The moving arm of a wafer handler needs a lid over its rods and belt, while the carriage above stays joined to the slider inside. Here y runs along the arm from the column's axis, x across, z from the bench; millimetres.
- Arm floor: x ±28.4, underside z 194.5.
- End blocks: x ±28.4, top z 226; M2.5 threads at x ±25.5, y -75.5 and 154.5. Their end flanges, 59 wide and up to z 227, begin at y -78.5 and 157.5; finish flush with them.
- On each side a tongue, z 220 to 222.5 and 29 long, reaches out from the slider. Its middle travels from y -46 to 119.
- Carriage: underside z 230.
- The tongues' M2.5 countersunk screws, at y 97 and 117, x ±20.5, are driven from above with the lid on.
- Wiped with isopropanol. 200 a year.

Only the two tongues need to pass, so I leave the top closed and cut a slot in each side. Wafers travel above, and belt and rods stay covered.

The lid is a U of 1 mm DC01, 59 mm wide and 32.5 mm high, laser-cut, bent twice and painted. One millimetre is what lies between the blocks' top and the flanges' edge.

Each slot runs from y -61 to 136 and from z 219.5 to 223. The tongue has 0.5 mm above and below, 0.5 mm at the outer end of its travel and 2.5 mm at the other. Beyond the slots, 17 and 21 mm of full side remain to hold the U together.

Four 6 mm holes in the top let the tongues' screws, heads included, drop through. The four fixing holes come within about 0.6 mm of the bends, which would pull them oval, so they are drilled after bending. The slots' upper edges lie 2 mm from the bends, where 1 mm sheet bent to a 1 mm inner radius wants 3, and would bulge if cut free first. So the laser leaves the waste strip in each slot, held on both long edges by 1 mm bridges about every 20 mm; it is cut out and the stubs filed flush after bending, before painting.

The part in CadQuery (millimetres):

```python
"""Arm cover. Its y runs along the arm; the tongues travel in the two slots."""

import cadquery as cq

SIDES = (1, -1)
CLEAR = {2: 2.4, 2.5: 2.9, 3: 3.4, 4: 4.5, 5: 5.5}  # clearance holes
PLAY = 0.2
ARM_BACK = -80
ARM_FRONT = 159
ARM_HALF = 29.5
ARM_FLANGE = 1.5
Z_ARM = 194.5
Z_ARM_TOP = 227
ARM_SHEET = 1
ARM_SPAN = (ARM_BACK + ARM_FLANGE + PLAY, ARM_FRONT - ARM_FLANGE - PLAY)
SLOT_X, SLOT_Z, SLOT_R = (-61, 136), (219.5, 223), 0.5
ARM_COVER_SCREWS = [(x, s * 25.5) for x in (ARM_BACK + 4.5, ARM_FRONT - 4.5) for s in SIDES]
CARRIAGE_X = 107
TONGUE_SCREWS = [(s * 10, 20.5) for s in SIDES]
ACCESS_HOLE = 6


def both(points):
    return [(x, s * y) for s in SIDES for x, y in points]


def hood(half, top, r):
    """A block over the arm's span, its two long top edges rounded."""
    y0, y1 = ARM_SPAN
    return (
        cq.Workplane("XY", origin=(0, y0, Z_ARM))
        .box(2 * half, y1 - y0, top - Z_ARM, centered=(True, False, False))
        .edges("|Y and >Z")
        .fillet(r)
    )


cover = hood(ARM_HALF, Z_ARM_TOP, 2 * ARM_SHEET).cut(
    hood(ARM_HALF - ARM_SHEET, Z_ARM_TOP - ARM_SHEET, ARM_SHEET)
)

slots = (
    cq.Workplane("YZ")
    .center(sum(SLOT_X) / 2, sum(SLOT_Z) / 2)
    .rect(SLOT_X[1] - SLOT_X[0], SLOT_Z[1] - SLOT_Z[0])
    .extrude(ARM_HALF, both=True)
    .edges("|X")
    .fillet(SLOT_R)
)

result = (
    cover.cut(slots)
    .faces(">Z")
    .workplane(origin=(0, 0, Z_ARM_TOP))
    .pushPoints([(y, x) for x, y in ARM_COVER_SCREWS])
    .hole(CLEAR[2.5], ARM_SHEET)
    .faces(">Z")
    .workplane(origin=(0, 0, Z_ARM_TOP))
    .pushPoints([(y, CARRIAGE_X + x) for x, y in both(TONGUE_SCREWS)])
    .hole(ACCESS_HOLE, ARM_SHEET)  # for the tongues' screws, under the withdrawn carriage
)
```
